The wrist of a surgeon's master arm needs the link between its pitch and yaw joints. Their axes cross at right angles; take the crossing as zero.

- **Pitch side, carries the link:** a hollow shaft on the level axis. Its end, 10 mm in diameter with two flats 90° apart, lies from 69 to 75 out. The neighbour's face is at 76. A 3 mm stop pin must stand in the link, 14 above the axis.
- **Yaw side, carried by the link:** a hollow 12 mm shaft on the upright axis, in two 6801 bearings (21 × 5 mm), the upper one flush with a face 52 below zero. The yaw link's 3 mm stop pin dips 1.8 below that face, at radius 14 on the side away from the pitch shaft, and allows ±45° from there.
- **Yaw motor:** 16 × 43 mm, level, 71 below zero, starting 17.5 out behind a 5 mm flange. The flange is 16 wide with round ends, its top lies 60 below zero, and two M2 screws hold it from above, 15 out and 5 to each side.

Pitch torque is 0.55 N m, the hand 5 N. A 2.8 mm loom passes from shaft to shaft. 120 a year.

The link is an elbow: a housing under the crossing, an arm outward that hides the motor, and a post up to the pitch shaft. It is milled from one piece of 6061-T6, so that both axes come from the same block, then painted with the seats masked.

The housing is 36 mm round and 28 mm deep. Its bearing seats are 21.03 mm, for bonding, with a 1 mm rib between them. A groove 2 mm deep takes the yaw stop pin. The arm is 22 mm wide; its 17 mm motor channel leaves walls of 2.5 mm, and opens downward, so motor and gears go in from below and a lid shuts it. A close pocket for the flange sets the gear mesh.

The post ends in a 36 mm hub with a 10 mm bore, 6.2 mm deep. Two M3 set screws on the shaft's flats pass the torque, so nothing is pressed through a bearing. A 6 mm bore meets a 5.5 mm upright one behind the motor: the loom's way.

CAD program (build123d, mm):

```python
"""Pitch link. The origin lies on the yaw axis in the housing's top face, 52 below the crossing of the axes; x runs outward to the pitch shaft, z up."""

import math
from build123d import *

def shifted(points, du, dv):
    return [(u + du, v + dv) for u, v in points]


def polar(radius, *angles, u=0, v=0):
    return [(u + radius * math.cos(math.radians(a)), v + radius * math.sin(math.radians(a))) for a in angles]


CLEARANCE = {2: 2.4, 2.5: 2.9, 3: 3.4, 4: 4.5, 5: 5.5, 6: 6.6, 8: 9, 10: 11}
COUNTERBORE = {2: 4.3, 3: 6.5, 4: 7.5, 5: 9.5, 6: 11, 8: 14, 10: 18}
PLAY = 0.02
BOND = 0.03
WRIST_RISE = 108
SLOT_PLAY = 0.2
CASE_R = 18
CASE_DEPTH = 28
GEAR_FLOOR = -11
MOTOR_NOSE = 12.5
SHAFT_SEAT = 6
HUB_SCREWS = [(0, -13.7), (0, 13.7)]
WRIST_SEAT = 21 + BOND
FOOT_SCREWS = [(15, -5), (15, 5)]
CHAMBER_Z = -10.5
FLANGE_Z = -8
FLANGE_T = 5
HUB_SCREW_Z = 4
HUB_FLATS = (-45, 45)
WRIST_SWINGS, GROOVE_R, GROOVE_DEPTH, PEG_SEAT, HUB_SEAT = {"J4": 135, "J5": 120, "J6": 45, "J7": 240}, 14, 2, 5.2, 10
GROOVES = {"J4": 180, "J5": 180, "J6": 180}  # where the stop pin stands in its groove
POST_X = 76
YAW_DROP = 52
PITCH_NECK = 3
PITCH_HALF = 11
WIRE_WAYS = ((WRIST_RISE - 11, 7), (POST_X - 12, 5.5), (YAW_DROP - 8, 5.5))  # place and diameter of the cable ways in platform, pitch and yaw link
PITCH_SCREWS = [(69, 0)]
CUT = Mode.SUBTRACT
X, Y, Z = Vector(1, 0, 0), Vector(0, 1, 0), Vector(0, 0, 1)
ACROSS = {"x": (Plane.YZ, 1), "y": (Plane.XZ, -1), "z": (Plane.XY, 1)}


def outline(corners, inset=0):
    with BuildSketch() as s:
        turning = sum(a[0] * b[1] - b[0] * a[1] for a, b in zip(corners, corners[1:] + corners[:1]))
        Polygon(*[c[:2] for c in corners[:: 1 if turning > 0 else -1]], align=None)
        for u, v, *radius in corners:
            if radius:
                fillet(s.vertices().sort_by_distance((u, v, 0))[0], radius[0])
        if inset:
            offset(amount=-inset)
    return s.sketch


def discs(points, d):
    with BuildSketch() as s:
        with Locations(*points):
            Circle(d / 2)
    return s.sketch


def taper(a, ra, b, rb):
    """Two eyes and the tangents between them."""
    lean, way = math.degrees(math.acos((ra - rb) / math.dist(a, b))), math.degrees(math.atan2(b[1] - a[1], b[0] - a[0]))
    (p, q), (r, s) = polar(ra, way + lean, way - lean, u=a[0], v=a[1]), polar(rb, way + lean, way - lean, u=b[0], v=b[1])
    with BuildSketch() as sketch:
        with BuildLine():
            ThreePointArc(p, polar(ra, way + 180, u=a[0], v=a[1])[0], q)
            Line(q, s)
            ThreePointArc(s, polar(rb, way, u=b[0], v=b[1])[0], r)
            Line(r, p)
        make_face()
    return sketch.sketch


def keyhole(radius, half, length, blend=6):
    """A hub about the origin with an arm along +u."""
    with BuildSketch() as s:
        Circle(radius)
        Rectangle(length, 2 * half, align=(Align.MIN, Align.CENTER))
        fillet([v for v in s.vertices() if abs(abs(v.Y) - half) < 0.01 and v.X < radius], blend)
    return s.sketch


def stop_slot(radius, start, end, pin):
    """The arc in which a stop pin runs; it meets the ends at those angles."""
    short = math.degrees(SLOT_PLAY / radius)
    with BuildSketch() as s:
        SlotArc(Edge.make_three_point_arc(*polar(radius, start + short, (start + end) / 2, end - short)), pin + 2 * SLOT_PLAY)
    return s.sketch


def across(axis, sketch, at):
    plane, sign = ACROSS[axis[-1]]
    return plane.offset(sign * at) * sketch


def prism(axis, sketch, a, b, mode=Mode.ADD):
    return extrude(across(axis, sketch, a), abs(b - a), dir={"x": X, "y": Y, "z": Z}[axis[-1]] * (b - a), mode=mode)


def pins(axis, points, d, a, b):
    return prism(axis, discs(points, d), a, b)


def holes(axis, points, d, a, b):
    return prism(axis, discs(points, d), a, b, CUT)


def along(axis, points, at):
    """Places at the points, with their z along the axis ("+x" to "-z")."""
    turn = {"+x": (0, 90, 0), "-x": (0, -90, 0), "+y": (-90, 0, 0), "-y": (90, 0, 0), "+z": (0, 0, 0), "-z": (180, 0, 0)}[axis]
    return [Location({"x": (at, u, v), "y": (u, at, v), "z": (u, v, at)}[axis[-1]], turn) for u, v in points]


def drilled(axis, point, d, a, b):
    """A blind hole from a to b that ends in the drill's point."""
    holes(axis, [point], d, a, b)
    with Locations(*along(axis, [point], b)):
        Cone(d / 2, 0, 0.3 * d, align=(Align.CENTER, Align.CENTER, Align.MIN), mode=CUT)


def counterbored(axis, points, m, face, seat, end):
    holes(axis, points, COUNTERBORE[m], face, seat)
    holes(axis, points, CLEARANCE[m], seat, end)


O = [(0, 0)]


def wrist_groove(axis):
    return stop_slot(GROOVE_R, GROOVES[axis] - WRIST_SWINGS[axis], GROOVES[axis] + WRIST_SWINGS[axis], 3)


def flange_plan(play=0):
    return taper(*(v for y in (-5.5, 5.5) for v in ((MOTOR_NOSE + FLANGE_T / 2, y), FLANGE_T / 2 + play)))


def wrist_case(axis, pocket_end, screws, pocket_half=8.5):
    """Features that every wrist link has: gear chamber, two bearing seats with a rib between them, stop groove (but for J7), motor channel, the motor flange's seat and the lid's threads."""
    prism("z", outline([(-13.5, -11, 7), (9, -11, 2), (12, -pocket_half), (pocket_end, -pocket_half, 3.5), (pocket_end, pocket_half, 3.5), (12, pocket_half), (9, 11, 2), (-13.5, 11, 7)]), -CASE_DEPTH, CHAMBER_Z, CUT)
    holes("z", O, WRIST_SEAT, CHAMBER_Z, GEAR_FLOOR + 5)
    holes("z", O, WRIST_SEAT, -5, 0)
    holes("z", O, 18.5, CHAMBER_Z, 0)
    if axis in GROOVES:
        prism("z", wrist_groove(axis), -GROOVE_DEPTH, 0, CUT)
    prism("z", flange_plan(PLAY), CHAMBER_Z, FLANGE_Z, CUT)
    counterbored("z", FOOT_SCREWS, 2, 0, -4, FLANGE_Z)
    holes("z", HUB_SCREWS + screws, 2, -CASE_DEPTH, 7 - CASE_DEPTH)


def hub_screws(face, reach):
    """Mouths of the two set screws that hold a link on its shaft."""
    return [Pos(face + 1 - HUB_SCREW_Z, 0, reach) * Rot(angle, 0, 0) * Pos(0, 0, CASE_R) for angle in HUB_FLATS]


def carrier(reach, low, high, neck, half, wire, pegs=((-GROOVE_R, 0), (GROOVE_R, 0))):
    """The arm that rises from a wrist link to the shaft that carries it, whose axis runs along x at z = reach. pegs: for the stop pin of a left or a right arm."""
    face = high + neck
    prism("x", Pos(0, reach) * Rot(0, 0, -90) * keyhole(CASE_R, half, reach + 1), low, high)
    if neck:
        pins("x", [(0, reach)], 2 * CASE_R, high, face)
    holes("x", [(0, reach)], HUB_SEAT, face - SHAFT_SEAT - 0.2, face)
    holes("x", shifted(pegs, 0, reach), 3, face - PEG_SEAT - 0.8, face)
    with Locations(*hub_screws(face, reach)):
        Hole(1.5, CASE_R - 3)
    drilled("-x", (0, reach), 6, face, wire[0])
    drilled("+z", (wire[0], 0), wire[1], -CASE_DEPTH, reach + 1)


foot = POST_X - 1 - PITCH_NECK
with BuildPart() as p:
    prism("z", keyhole(CASE_R, PITCH_HALF, foot), -CASE_DEPTH, 0)
    carrier(YAW_DROP, foot - 12, foot, PITCH_NECK, PITCH_HALF, WIRE_WAYS[1], [(0, GROOVE_R)])
    wrist_case("J6", foot - 5, PITCH_SCREWS)

result = p.part
```
